- Closes the inner side of the lower half of a chain case, between a motor and the roller that it drives.
- Datum: the motor axis in mid-setting; "along" means toward the roller.
- The case's floor is 45 mm below the axis, and its end wall 984 mm along.
- The upper half of the case, a separate piece, comes down to 111 mm above the axis. Up to 76.5 mm along it reaches further, down to 90 mm, and laps the top of the motor's mounting plate.
- The roller's 40 mm shaft crosses at 833 mm along and 160 mm up.
- Two cross tubes of the frame, 40 mm wide, cross at 183.5 and 703.5 mm along; their undersides are 114 mm up.
- The motor's mounting plate ends 110 mm along and lies 3 mm behind this wall's plane. Its bolt heads stand in the wall's plane and reach 67.5 mm along.
- The motor shifts 10 mm either way to tension the chain.
- No load but handling; the lower half slides off for service. 60 a year.

This is a guard, so it needs to be closed and stiff enough to handle, no more. A flat rectangle of 1.5 mm S235, 906 x 155 mm, laser-cut with 2 mm corners, does that once it is welded to the floor.

The near end is the one real choice. It starts 78.5 mm along. With the motor at its far setting the bolt heads reach 77.5 mm, so they just pass. At the other setting the mounting plate still overlaps the wall by about 21 mm, and no straight gap to the chain opens.

The top edge stands 110 mm above the axis, 1 mm short of the upper half, so the two halves part without rubbing. It also stays 4 mm below the cross tubes and 30 mm below the roller's shaft, so the wall needs no notch there and the lower half comes away with the roller in place.

The model, in CadQuery:

```python
"""Tray back. The lower inboard wall, from the motor plate on.

x runs along and y up, but not from the motor axis, which lies at x = 2666.5, y = -160.
z = 0 is the face toward the motor plate, and +z points to the chain.
"""

import cadquery as cq

GUARD_U = (3150, 3650)
GUARD_T = 1.5
TRAY_V = -205
GUARD_SPLIT = (-50, -22)
BACK_U = 2745

back = (
    cq.Workplane("XY", origin=(BACK_U, TRAY_V, 0))
    .box(GUARD_U[1] + 1 - BACK_U, GUARD_SPLIT[0] - TRAY_V, GUARD_T, centered=False)
    .edges("|Z")
    .fillet(2)
)

result = back
```
